This rail guides packs round the outside of a conveyor's 90° bend to the right. Cleaners lift it off without tools. Heights are from the frame's top edge, radii from the bend's centre; the belt's centre line is at 825 mm.

- Lane: face at radius 969 mm, flush with the lip of the belt track below, whose top is at 22 mm.
- Seats: six tabs of the 2.7 mm frame side, 30 mm wide, top at 15 mm, radius 997.3 to 1,000 mm.
- Posts: at each tab, 20 mm along the travel by 10 mm, radius 987.3 to 997.3 mm, top at 45 mm.
- Stations: 50 mm before and after the bend, and at 17.25, 35.75, 54.25 and 72.75°.
- Straight rails end 117 mm before and after the bend, faces 154.6 mm from the centre line.
- Jammed packs push outward with 200 N.
- Fitted at 20 °C, run at 5 °C, soaked weekly.
- 60 a year.

The rail has to lift off by hand, so it simply lies on the six tabs, and the posts enter pockets in its underside. They reach 30 mm into it and take the packs' push, while about 4 kg of weight keeps it down.

The pockets are 11.5 mm wide for the 10 mm posts, but leave about 6.5 mm at each end. From 20 to 5 °C each half of the rail shrinks by 888 mm x 0.18 mm/m K x 15 K = 2.4 mm, so it still drops on.

The body is 36 mm wide and 70 mm high. A rebate lifts its inner part 0.5 mm clear of the track's lip, so the rail rests on the tabs alone. At the entry the face starts 1.4 mm behind the straight rail's and closes in by 12 mm over 90 mm, so a pack meets no step. The top edges are rounded.

UHMW-PE lets packs slide, wet or dry. Sixty a year do not pay for a mould, so the rail is routed from plate, its blanks nested to save material.

CAD program (CadQuery, mm):

```python
"""Curve rail outer."""

import math

import cadquery as cq

CURVE_R = 825  # belt centre line; its inner edge is at 2.2 belt widths
CURVE_ANGLE = 90
CURVE_LEAD = 105  # straight at each end of the curve section
HALF_W = 175  # centre line to the outer face of a side
BELT_T = 13
SHEET_T = 2.7
SPACER_D = 20
SPACER_LEN = 2 * (HALF_W - SHEET_T)
SPACER_ZS = (-25, -60)
CURVE_SPACERS = [CURVE_ANGLE / 2 + k * 18.5 for k in (-1.5, -0.5, 0.5, 1.5)]
LEAD_X = 50  # spacer, tab and return roller in each lead of the curve
CURVE_POST_W = 20
CURVE_POST_T = 10
CURVE_POST_H = 60
CURVE_POST_Y = (SPACER_LEN - CURVE_POST_T) / 2
TRACK_LEAD = CURVE_LEAD + 8  # the carry tracks close the gap under the curve's rails from end to end
TRACK_PLAY = 0.5
LIP_Y, LIP_T = 144, 7  # the tracks' lips hold down 8 of each edge of the belt
FLARE_LEN, FLARE_Y = 90, 156  # a track's wall and lip start 1.4 behind the straight rail's face, and so does the curve's rail
BELT_ROOM = BELT_T + 2
TRACK_TOP = BELT_ROOM + LIP_T
RAIL_OUT = 180
RAIL_EDGE_R = 3
CURVE_RAIL_H = 70
CURVE_RAIL_CORNER_R = 8
LIP_REBATE_Y, LIP_REBATE_Z = 163, TRACK_TOP + TRACK_PLAY
CURVE_RAIL_LEAD = TRACK_LEAD
CURVE_SLOT_RUN, CURVE_SLOT_W = CURVE_POST_W + 6, CURVE_POST_T + 1.5
CURVE_SLOT_TOP = SPACER_ZS[0] + SPACER_D / 2 + CURVE_POST_H + 2

LEAD_STATIONS = [(0, -LEAD_X), (CURVE_ANGLE, LEAD_X)]
UPPER_STATIONS = [LEAD_STATIONS[0], *((a, 0) for a in CURVE_SPACERS), LEAD_STATIONS[1]]

top, corner, width = BELT_ROOM + CURVE_RAIL_H, CURVE_RAIL_CORNER_R, RAIL_OUT - LIP_Y
lead = CURVE_RAIL_LEAD
face_r, back_r, rebate_r = CURVE_R + LIP_Y, CURVE_R + RAIL_OUT, CURVE_R + LIP_REBATE_Y
diag = math.sqrt(0.5)

rail = (
    cq.Workplane("XY", origin=(0, 0, BELT_ROOM))
    .moveTo(0, face_r)
    .threePointArc((face_r * diag, face_r * diag), (face_r, 0))
    .lineTo(face_r, -lead)
    .lineTo(back_r, -lead)
    .lineTo(back_r, 0)
    .threePointArc((back_r * diag, back_r * diag), (0, back_r))
    .lineTo(-lead, back_r)
    .lineTo(-lead, CURVE_R + FLARE_Y)
    .lineTo(-lead + FLARE_LEN, face_r)
    .close()
    .extrude(CURVE_RAIL_H)
)
rail = rail.faces(">Z").edges().sort(lambda e: e.Length())[2:].fillet(RAIL_EDGE_R)

# rounded top corners
for plane, origin in (("XZ", (0, rebate_r, 0)), ("YZ", (rebate_r, 0, 0))):
    rounding = (
        cq.Workplane(plane, origin=origin)
        .moveTo(-lead, top - corner)
        .threePointArc(
            (-lead + corner * (1 - diag), top - corner * (1 - diag)),
            (-lead + corner, top),
        )
        .lineTo(-lead + corner, top + corner)
        .lineTo(-lead - corner, top + corner)
        .lineTo(-lead - corner, top - corner)
        .close()
        .extrude(width, both=True)
    )
    rail = rail.cut(rounding)

# over the track's lip
rebate = (
    cq.Workplane("XY")
    .moveTo(-lead, rebate_r)
    .lineTo(0, rebate_r)
    .threePointArc((rebate_r * diag, rebate_r * diag), (rebate_r, 0))
    .lineTo(rebate_r, -lead)
    .lineTo(-lead, -lead)
    .close()
    .extrude(LIP_REBATE_Z)
)
rail = rail.cut(rebate)

# pockets for the posts
for a, run in UPPER_STATIONS:
    pocket = (
        cq.Workplane("XY")
        .moveTo(run, CURVE_R + CURVE_POST_Y)
        .slot2D(CURVE_SLOT_RUN + CURVE_SLOT_W, CURVE_SLOT_W)
        .extrude(CURVE_SLOT_TOP)
        .rotate((0, 0, 0), (0, 0, 1), -a)
    )
    rail = rail.cut(pocket)

result = rail
```
